When a flail head is taken off its carrier, it hangs from lugs on its roof.
- Seat: a flat roof of 6 mm steel, about 140 deep from front to rear; the lug stands upright on it, in the fore-and-aft plane.
- A 20 mm pin passes through it crosswise, 40 above the roof.
- A 38 mm ring, 6 thick, will be welded round the hole on one face.
- Neighbouring lugs stand 60 to 90 apart, centre to centre.
- Load: 7.5 kN upward on one lug. That is half of a 750 kg head, doubled for a jerk.
- 200 a year; outdoors, among flying debris.

This is a flat shape with one hole, so it is laser-cut from 10 mm S355. The pin presses on the hole with 7,500 / (20 × 10) = 38 MPa. Above the hole there are 17.9 mm of plate, and tearing out along both sides means about 21 MPa. Both are low, which matters for a piece that is welded by hand and gets hit.

The foot is 110 long, more than twice the width of the top, because the roof is thin: a long weld spreads the pull over more of the 6 mm sheet. The sides taper up to a rounded top 68 high, which leaves no sharp corner to catch slings or branches. The hole is 20.2, an easy fit for the pin, and the 38 mm ring sits wholly on the plate.

CAD program (CadQuery, mm):

```python
"""Top lug."""

import cadquery as cq

TOP_LUG_Z = 40
TOP_LUG_T = 10

result = (
    cq.Workplane("YZ")
    .polyline([(-62, 0), (48, 0), (48, 10), (26, 68), (-24, 68), (-62, 10)])
    .close()
    .moveTo(0, TOP_LUG_Z)
    .circle(20.2 / 2)
    .extrude(TOP_LUG_T / 2, both=True)
    .edges("|X and >Z")
    .fillet(24)
)
```
